A robot's toolbar slides sideways under its carrier on two guide rods. A plate at each end of the rods ties bar and rods together; 60 are needed a year.

Datum: the bar's axis, x rearward, z up.
- Bar: 50 mm square steel tube with 8 mm corner radii. It runs on past the plate.
- Rods: 30 mm diameter, axes at x = -160 and x = 50, z = 92. They end on 3 mm shims at the plate's inner face, tapped M10.
- On one of the two plates a 12 mm thick lug is welded to a straight lower edge at z = 52, between x = -184 and x = -103. An actuator pushes on it with 1.7 kN along the bar, 28 mm below that edge.
- The hoes' draught puts up to 1.5 kN up or down on each rod's end.
- Soil, water and stones all round.

Everything here joins in one plane, so a flat plate is enough. I laser it from S235, which welds to the bar and the lug.

The actuator sets the thickness. Its 1.7 kN acts 68 mm below the rods and bends the plate out of its plane with 116 N m. About 98 mm of width works there beside the bolt hole. At 10 mm thick that is 71 MPa; at 6 mm it would be about 197, too near yield.

A square window lets the bar pass through, to be welded round. It measures 51 mm, with 6 mm corners, because within its tolerance the tube may measure 50.5 mm, and its corner radii may be as small as 6.4 mm. A window of 50.3 mm with 8 mm corners would be 0.2 mm too tight for such a bar, and would catch its corners too. Round a bar of just 50 mm the gap is 0.5 mm a side and 1.5 mm at the corners, which the weld bridges. Two 11 mm holes take the rods' M10 screws. The arm to the front rod is 60 mm deep. The rod's 1.5 kN, 85 mm out, gives only 21 MPa in it. Its lower edge is straight for the lug, and both plates are alike, so either can carry it.

The part in build123d (millimetres):

```python
"""Guide end plate. The origin lies 75 mm ahead of the bar's axis, at the same height; x runs rearward and z up."""

from build123d import *

CLEAR = {3: 3.4, 5: 5.5, 6: 6.6, 8: 9, 10: 11, 12: 13, 14: 15, 16: 17}  # clearance holes, ISO 273
WELD_PLAY = 0.5  # round the bar in its laser-cut window; the tube may measure 50.5
TOOLBAR = (50, 50, 4)
BAR_X = 75
GUIDE_XS = (-85, 125)
GUIDE_Z = 92
LUG_Z = 52
END_PLATE_T = 10
Y = Vector(0, 1, 0)
Z = Vector(0, 0, 1)


def at(point, z_dir=Z, x_dir=None):
    return Location(Plane(origin=Vector(point), x_dir=x_dir, z_dir=z_dir))


def drill(d, points, along=Z, reach=12):
    """Holes that reach so far to each side of the points."""
    with Locations(*[at(p, along) for p in points]):
        Hole(d / 2, reach)


def rounded(points, radius):
    with BuildSketch() as outline:
        Polygon(*points, align=None)
        fillet(outline.vertices(), radius)
    return outline.sketch


front, back = GUIDE_XS[0] - 24, GUIDE_XS[1] + 24
with BuildPart() as plate:
    with BuildSketch(Plane.XZ):
        add(rounded([(BAR_X - 40, -40), (BAR_X + 40, -40), (back, GUIDE_Z - 10), (back, GUIDE_Z + 20), (front, GUIDE_Z + 20), (front, LUG_Z), (0, LUG_Z), (BAR_X - 40, 20)], 6))
        with Locations((BAR_X, 0)):
            RectangleRounded(TOOLBAR[0] + 2 * WELD_PLAY, TOOLBAR[1] + 2 * WELD_PLAY, 1.5 * TOOLBAR[2], mode=Mode.SUBTRACT)  # clears corner radii down to 1.6 walls
    extrude(amount=END_PLATE_T / 2, both=True)
    drill(CLEAR[10], [(x, 0, GUIDE_Z) for x in GUIDE_XS], Y)

result = plate.part
```
